A small computer inside a sealed sensor housing gives off 5 W, and we want that heat in the aluminium boom above it. Design the link.

Z = 0 is the boom's flat underside. The computer's heat spreader faces it 29 mm below. Between your part and the spreader goes a soft gap pad, 3 mm thick, to be squeezed to 2.4 mm; it conducts 6 W/m K and is cut to your outline. The housing's roof has a 20 mm round port for the link, on the same axis. On that axis too, an M3 screw comes down through the boom and projects 4 mm.

Between spreader and boom we can allow 25 K. The computer must not carry any load beyond the pad's squeeze. Make 100 a year, with no special tools.

The link is a plain round bar, so it is turned from 6061 and parted off. Its length follows from the gap: 29 - 2.4 = 26.6 mm, which sets the pad's squeeze when the post is drawn up against the boom.

The diameter is 14 mm, or 154 mm². The bar then resists with 0.0266 / (167 × 0.000154) = 1.0 K/W and the pad with 2.6 K/W. At 5 W that makes 18 K of the 25 K allowed. The pad dominates, so a better metal would gain little. In the 20 mm port, 3 mm stays free all round.

The upper end is tapped M3, 8 mm deep, so the screw cannot bottom before the faces meet. The post hangs from the boom, and the computer feels only the pad.

CAD program (CadQuery, mm):

```python
"""Heat post. Z = 0 is its lower end, on the pad; the tapped upper end meets the boom."""

import cadquery as cq

ARM_Z = 312
PLATE_T = 1
PLATE_GAP = 36
DECK_Z = ARM_Z - PLATE_GAP / 2
BELLY_Z = DECK_Z - PLATE_T
SPACER_THREAD = 8
BOOM_H = 12
BOOM_Z = BELLY_Z - BOOM_H
HEAT_D = 14
HEAT_PAD = (3, 2.4)
COMPUTER_Z = 244
COMPUTER_SIZE = (76, 60, 8)
COMPUTER_TOP = COMPUTER_Z + COMPUTER_SIZE[2]
HEAT_L = BOOM_Z - COMPUTER_TOP - HEAT_PAD[1]

result = (
    cq.Workplane("XY")
    .circle(HEAT_D / 2)
    .extrude(HEAT_L)
    .faces(">Z")
    .workplane()
    .cboreHole(2.5, 3, SPACER_THREAD, SPACER_THREAD + 2)
)
```
